This part holds a bought gear motor upright on the plywood deck of a small robot car. The figures are for the right side, as seen from the front; on the left everything is turned half round. Take the deck's top, the axle line and the gearbox's flat inboard face as datums.

The axle is 14 mm above the deck. The gearbox has two M3 through holes 20.5 mm behind the axle, 8.75 mm above and below its level, and a 4 mm peg, 2 mm high, 11 mm behind the axle at its level. From 25.5 mm behind the axle the motor's sleeve stands 1.7 mm inboard of the face.

The 4 mm deck has M3 bolt holes 8.5 mm inboard of the face, 7 and 17 mm behind the axle. It also has two 3 mm holes 0.75 mm inboard, one 0.25 mm ahead of the axle and one 24.25 mm behind it. A circuit board begins 20.5 mm inboard.

The worst load is 4 N upwards at the tyre, 31 mm outboard of the face. The wheel must stay square to the car. Twenty a year, for dry rooms.

An angle in 1.5 mm DC01 steel does this with one bend: laser-cut, bent, drilled, tumbled and zinc-plated. The upright is 26 mm high and stops 25.5 mm behind the axle, where the sleeve begins.

Bolts in clearance holes won't square a wheel, so the upright runs down into two tongues, 2.5 mm wide and 3.5 mm long, that stand in the deck's 3 mm holes 24.5 mm apart. A 1.5 mm relief beside each tongue lets the foot bend without dragging it along.

The lower gearbox hole comes within 1.4 mm of the bend, so it is drilled after bending. The gearbox holes are 3.1 mm and the peg's is 4.1 mm; the foot's are 3.4 mm, so that the tongues do the locating.

The foot is 19 mm wide, or 12.2 mm at the bolt line less its two holes. There 4 N x 39.5 mm = 158 N mm gives 34 MPa, low for this steel.

The model, in build123d:

```python
"""Bracket."""

from build123d import *

WHEEL_D = 63
AXLE_Z = WHEEL_D / 2
M3_CLEAR = 3.4
M3_SNUG = 3.1
CHASSIS_T = 4
CLEARANCE = 13.5  # above the floor
DECK_Z = CLEARANCE + CHASSIS_T
MOTOR_X = 25.5  # the motor's face, where the box ends and the sleeve begins
MOUNT_X, MOUNT_PITCH = 20.5, 17.5  # TT gear motor standard
LOCATOR_X = 11
BRACKET_T = 1.5
BRACKET_BEND = 0.8
BRACKET_H = 26
BRACKET_FOOT = 14
BRACKET_Y = (-1.5, MOTOR_X)  # the upright
BRACKET_CORNER = 2.5
TONGUE_W = 2.5
TONGUE_L = 3.5
TONGUE_CORNER = 0.6
RELIEF_W, BEND_TOP = BRACKET_T, BRACKET_BEND + BRACKET_T  # a relief lies between each tongue and the bend
FOOT_Y = (BRACKET_Y[0] + TONGUE_W + RELIEF_W, BRACKET_Y[1] - TONGUE_W - RELIEF_W)
FOOT_HOLES = [(-8.5, 7), (-8.5, 17)]
LOCATOR_HOLE, LOCATOR_AT = 4.1, (LOCATOR_X, AXLE_Z - DECK_Z)
UPRIGHT_HOLES = [(MOUNT_X, AXLE_Z - DECK_Z + side * MOUNT_PITCH / 2) for side in (-1, 1)]

(near, far), (foot_near, foot_far) = BRACKET_Y, FOOT_Y
with BuildPart() as bracket:
    with BuildSketch(Plane.XZ.offset(-foot_near)) as angle:
        Polygon((-BRACKET_FOOT, 0), (0, 0), (0, BRACKET_H), (-BRACKET_T, BRACKET_H), (-BRACKET_T, BRACKET_T), (-BRACKET_FOOT, BRACKET_T), align=None)
        fillet(angle.vertices().sort_by_distance((-BRACKET_T, BRACKET_T, 0))[0], BRACKET_BEND)
        fillet(angle.vertices().sort_by_distance((0, 0, 0))[0], BRACKET_BEND + BRACKET_T)
    extrude(amount=foot_near - foot_far)
    fillet(bracket.edges().filter_by(Axis.Z).group_by(Axis.X)[0], BRACKET_CORNER)
    with Locations(*FOOT_HOLES):
        Hole(M3_CLEAR / 2)
    with BuildSketch(Plane.YZ) as upright:
        Polygon((near, -TONGUE_L), (near + TONGUE_W, -TONGUE_L), (near + TONGUE_W, BEND_TOP), (far - TONGUE_W, BEND_TOP), (far - TONGUE_W, -TONGUE_L),
                (far, -TONGUE_L), (far, BRACKET_H), (near, BRACKET_H), align=None)
        fillet(upright.vertices().group_by(Axis.Y)[-1], BRACKET_CORNER)
        fillet(upright.vertices().group_by(Axis.Y)[0], TONGUE_CORNER)
        with Locations((foot_near - RELIEF_W / 2, BEND_TOP), (foot_far + RELIEF_W / 2, BEND_TOP)):
            Circle(RELIEF_W / 2, mode=Mode.SUBTRACT)
    extrude(amount=-BRACKET_T)
    with BuildSketch(Plane.YZ):
        with Locations(*UPRIGHT_HOLES):
            Circle(M3_SNUG / 2)
        with Locations(LOCATOR_AT):
            Circle(LOCATOR_HOLE / 2)
    extrude(amount=-BRACKET_T, mode=Mode.SUBTRACT)

result = bracket.part
```
